This is the lower plate of a clamp that squeezes two steel strands side by side, outdoors, on overhead lines. We need 50,000 a year, cheaply. Measure from the centre of the face towards the strands, with x along them and z away from them.

- Strands: galvanized steel, 9 to 11 mm across, along x at y = ±15.5. Their outer wires must not be nicked.
- Opposite plate: has grooves 3.5 mm deep and must stay at least 1 mm away on 9 mm strand.
- Bolts: two galvanized M16 at x = ±20, y = 0. The fillet under the head is up to 17.7 mm across.
- Heads: 24 mm across flats, 27.7 over corners, 10 high, seated at z = 11, two flats parallel to x.
- Each bolt pulls up to 31 kN, spread by its head; the strands push back.
- The heads must not turn under 50 N m, nor with 5 mm of slack in the bolt.
- Room: 100 mm along x, 60 along y, and z up to 21. Keep it light.

Two things shape this plate: bending between the strands, and heads that may not turn. A pad on the back, 78 × 32 mm and 18 mm from the grooved face, answers both. Its two hexagon pockets are 7 mm deep and 25.5 mm across flats, too narrow for the head's 27.7 mm corners. A 1 mm ramp at the rim still leaves 6 mm of keyed depth.

Beyond the pad the web thins to 8.5 mm to save weight. That thickness throughout would see about 430 MPa through the holes, and ductile iron GJS-600 yields at 370.

Sand casting suits the number and the price. The plate is widest 5 mm behind its face, so the grooves need no core. They have a radius of 6 mm and are 3.5 mm deep, which keeps the plates 2 mm apart on the thinnest strand, and their mouths flare. The 18 mm holes are drilled from the pocket floors and clear the fillet under the head. Hot-dip zinc protects the iron and suits the strand.

CAD program (build123d, mm):

```python
"""Body."""

from math import sqrt
from build123d import *

LENGTH = 90
WIDTH = 50
RIDGE_R = 12
END_R = 2
EDGE_R = 0.8
ROOT_R = 0.6
DRAFT = 2
PARTING_H = 5  # the plates are widest behind the grooves, so that these need no core
BOLT_SPACING = 40
HOLE_D = 18  # clears a galvanized M16 bolt and the fillet under its head
GROOVE_R = 6
GROOVE_DEPTH = 3.5  # behind the mouths: the plates stay 2 apart on the thinnest strand
GROOVE_SPACING = 31
FLARE = 1
FLARE_LENGTH = 3
BODY_H = 11
BODY_WEB = 8.5
HOLLOW_W = 27
HOLLOW_SLOPE = 25
HOLLOW_R = 5
PAD_L = 78
PAD_W = 32
PAD_H = 18
PAD_CORNER_R = 5
PAD_EDGE_R = 2
PAD_DRAFT = 15
POCKET_FLATS = 25.5
POCKET_FLOOR = 11
POCKET_R = 2
LEAD_IN = 1  # a ramp that reaches past the head's corners
HEAD_H = 10
PARTING = Plane.XY.offset(PARTING_H)


def groove():
    """The room of one groove, along X, with a bell mouth at each end."""
    with BuildPart() as room:
        with BuildSketch():
            with BuildLine():
                seat = Line((0, GROOVE_R), (LENGTH / 2 - FLARE_LENGTH, GROOVE_R))
                mouth = TangentArc(seat @ 1, (LENGTH / 2, GROOVE_R + FLARE), tangent=(1, 0))
                Polyline(mouth @ 1, (LENGTH / 2, 0), (0, 0))
                mirror(about=Plane.YZ)
            make_face()
        revolve(axis=Axis.X)
    return room.part


def grooved_plate(height):
    """The plate before its hollow, pad and pockets: a rounded back, and two grooves in the face on z = 0."""
    crest = WIDTH / 2 - sqrt(RIDGE_R**2 - (RIDGE_R + PARTING_H - height)**2)
    with BuildPart() as plate:
        with BuildSketch(Plane.YZ):
            with BuildLine():
                ridge = RadiusArc((crest, height), (WIDTH / 2, PARTING_H), RIDGE_R)
                Line((0, height), ridge @ 0)
                Line(ridge @ 1, (0, PARTING_H))
                mirror(about=Plane.YZ)
            make_face()
        extrude(amount=LENGTH / 2, both=True)
        draft(plate.faces().filter_by(Axis.X), PARTING, DRAFT)
        ends = plate.faces().sort_by(Axis.X)
        fillet(ends[0].edges() + ends[-1].edges() - plate.edges().group_by(Axis.Z)[0], END_R)
        extrude(plate.faces().sort_by(Axis.Z)[0], amount=PARTING_H, taper=DRAFT)
        with Locations((0, 0, GROOVE_DEPTH - GROOVE_R)), GridLocations(0, GROOVE_SPACING, 1, 2):
            add(groove(), mode=Mode.SUBTRACT)
        fillet(plate.edges(Select.NEW) + plate.edges().group_by(Axis.Z)[0], EDGE_R)
    return plate.part


def pad():
    """The raised middle of the body's back, which also stiffens it across the grooves"""
    with BuildPart() as boss:
        with BuildSketch(PARTING):
            RectangleRounded(PAD_L, PAD_W, PAD_CORNER_R)
        extrude(amount=PAD_H - PARTING_H)
        draft(boss.faces().sort_by(Axis.Z)[1:-1], Plane.XY.offset(PAD_H), PAD_DRAFT)
        fillet(boss.edges().group_by(Axis.Z)[-1], PAD_EDGE_R)
    return boss.part


def pocket():
    """The room of one bolt head, with its floor on z = 0"""
    with BuildPart() as room:
        with BuildSketch() as outline:
            RegularPolygon(POCKET_FLATS / 2, 6, major_radius=False)
            fillet(outline.vertices(), POCKET_R)
        extrude(amount=HEAD_H)
        draft(room.faces().sort_by(Axis.Z)[1:-1], Plane.XY, -DRAFT)
        fillet(room.edges().group_by(Axis.Z)[0], ROOT_R)
    return room.part


def body_casting():
    with BuildPart() as body:
        add(grooved_plate(BODY_H))
        with BuildSketch(Plane.YZ) as hollow:
            with Locations((0, BODY_WEB)):
                Trapezoid(HOLLOW_W, BODY_H - BODY_WEB, 180 - HOLLOW_SLOPE, align=(Align.CENTER, Align.MIN))
            fillet(hollow.vertices().group_by(Axis.Y)[0], HOLLOW_R)
        extrude(amount=LENGTH, both=True, mode=Mode.SUBTRACT)
        fillet(body.edges(Select.NEW), EDGE_R)
        add(pad())
        fillet(body.edges(Select.NEW), PAD_EDGE_R)
        with Locations((0, 0, POCKET_FLOOR)), GridLocations(BOLT_SPACING, 0, 2, 1):
            add(pocket(), mode=Mode.SUBTRACT)
        chamfer(body.edges(Select.NEW), LEAD_IN)
    return body.part


casting = body_casting()

with BuildPart() as plate:
    add(casting)
    with GridLocations(BOLT_SPACING, 0, 2, 1):
        Hole(HOLE_D / 2)

result = plate.part
```
